- A small pocket on the belt of an assistive glove, for things the wearer wants at hand.
- It must take a pill box 50 mm high, 40 mm wide and 18 mm thick, dropped in from above with one hand.
- Back: a flat cloth panel 62 mm wide, which the pocket is sewn to.
- The same panel folds forward over the mouth as a flap; the flap's inside hangs 21.5 mm in front of the panel's face.
- Worn beside the buckle, against the front of the body, so no hard corners.
- Two per belt, 40 a year.

The pocket is one piece of 1.5 mm nylon cloth, stretched over a pad, heat-set and trimmed. A box sewn from flat pieces would have seams at the corners, where it rubs; this has none.

Inside it is 47 mm wide, 54.5 mm high and 20 mm deep, so the pill box goes in with 7 mm to spare across and 2 mm in depth. With the cloth it stands 21.5 mm out, which brings its front just under the flap.

The outside corners are rounded, 9.5 mm at the foot and 7.5 mm round the front, so the cloth can stretch over them and nothing digs in. A flat 6 mm hem on both sides and the foot takes the stitches, and makes the pocket as wide as its 62 mm back. The top is left open.

CAD program (build123d, mm):

```python
"""Belt pocket. Open at the top, with a hem on three sides that is stitched on its back."""

from build123d import *

LOW = (Align.CENTER, Align.CENTER, Align.MIN)
NYLON = 1.5
PURSE = (50, 56, 20)
PURSE_R = 8
PURSE_HEM = 6


def purse_pad(grow=0):
    wide, high, deep = PURSE
    with BuildPart() as pad:
        with BuildSketch():
            with Locations((0, high / 2)):
                RectangleRounded(wide + 2 * (grow - NYLON), 2 * (high + grow - NYLON), PURSE_R + grow)
        extrude(amount=deep + grow)
        fillet(pad.edges().group_by(Axis.Z)[-1], PURSE_R - 2 + grow)
    return pad.part


wide, high, _ = PURSE
with BuildPart() as purse:
    add(purse_pad(NYLON))
    Box(wide + 2 * PURSE_HEM, high + 2 * PURSE_HEM, NYLON, align=LOW)
    add(purse_pad(), mode=Mode.SUBTRACT)
    split(bisect_by=Plane.XZ.offset(-high / 2))

result = purse.part
```
